Inside the upper link of a wafer robot's arm, a belt runs round a wheel that stands still on the shoulder's axis. As the link turns, the belt turns the elbow twice as far. Design this wheel. Heights are from the shaft's shoulder.

- Shaft: shoulder Ø20, seat Ø17.98 up to 10.5 mm, thread M16 × 1 from 12 mm up for a nut 5 mm high.
- Key in the shaft: 4 × 4 × 10 mm with round ends, its middle at 5.25 mm, its top 11 mm from the axis.
- Belt: HTD 5M, 9 mm wide, running between 2 and 11 mm. The elbow's wheel has 24 teeth.
- The belt is slid on from above, with the wheel already in place.
- Room: radius 42 mm, from 5 mm below to 17 mm above the shoulder. On its floor the heads of six M4 screws stand 4 mm high, on a circle of Ø46 mm, and turn with the link.
- Torque: 16 N m continuous, 32 N m at the drive's peak.
- Filtered air; 80 a year.

Twice the elbow's 24 teeth gives 48, and a tip diameter of 75.3 mm. The toothed face is 10 mm wide for the 9 mm belt. A flange of Ø81.3 × 1.5 mm stands below the teeth only, because the belt has to come on from above. It clears the link's wall by 1.3 mm, and the screw heads under it by 1 mm.

The wheel is 11.5 mm high, 1 mm more than the seat, so the nut clamps the wheel and not the shaft's step. The keyway clears the key's top by 0.2 mm.

I turn it from 6061-T6, mill the teeth and broach the keyway. The key bears on 2 × 6 mm of flat flank, about 10 mm from the axis. That is 16 / 0.010 / 12 = 133 MPa in continuous work. At 32 N m it is 267 MPa, close to the alloy's yield of about 275 MPa. Such a peak should stay a rare stall, with the nut's friction as the only reserve.

The model, in CadQuery:

```python
"""Sun pulley. The shaft's shoulder lies at z = 13."""

import math
import cadquery as cq

PITCH = 5
CORDS = 0.57  # the belt's cords lie so far outside a pulley's tips
SUN_BORE = 18
KEY_W = 4
KEY_DEPTH = 2.2
PULLEY_Z = 13
TEETH_Z0 = 14.5
TEETH_Z1 = 24.5
FLANGE_OUT = 6


def tip_diameter(teeth):
    return round(teeth * PITCH / math.pi - 2 * CORDS, 1)


def tooth_gaps(wheel, teeth, z0, z1):
    """Cuts a pulley's gaps."""
    gaps = (
        cq.Workplane("XY", origin=(0, 0, z0))
        .polarArray(tip_diameter(teeth) / 2 + 1, 0, 360, teeth)
        .slot2D(6.2, 3.3)
        .extrude(z1 - z0)
    )
    return wheel.cut(gaps)


teeth = 48
bore = SUN_BORE

tip = tip_diameter(teeth)
wheel = (
    cq.Workplane("XY", origin=(0, 0, PULLEY_Z))
    .circle((tip + FLANGE_OUT) / 2)
    .extrude(TEETH_Z0 - PULLEY_Z)
    .faces(">Z")
    .workplane()
    .circle(tip / 2)
    .extrude(TEETH_Z1 - TEETH_Z0)
    .faces(">Z")
    .workplane()
    .hole(bore)
    .edges(cq.selectors.RadiusNthSelector(0))
    .chamfer(0.3)
)
wheel = tooth_gaps(wheel, teeth, TEETH_Z0, TEETH_Z1)
keyway = cq.Workplane("XY", origin=(0, 0, PULLEY_Z)).box(
    bore / 2 + KEY_DEPTH, KEY_W, TEETH_Z1 - PULLEY_Z, centered=(False, True, False)
)

result = wheel.cut(keyway)
```
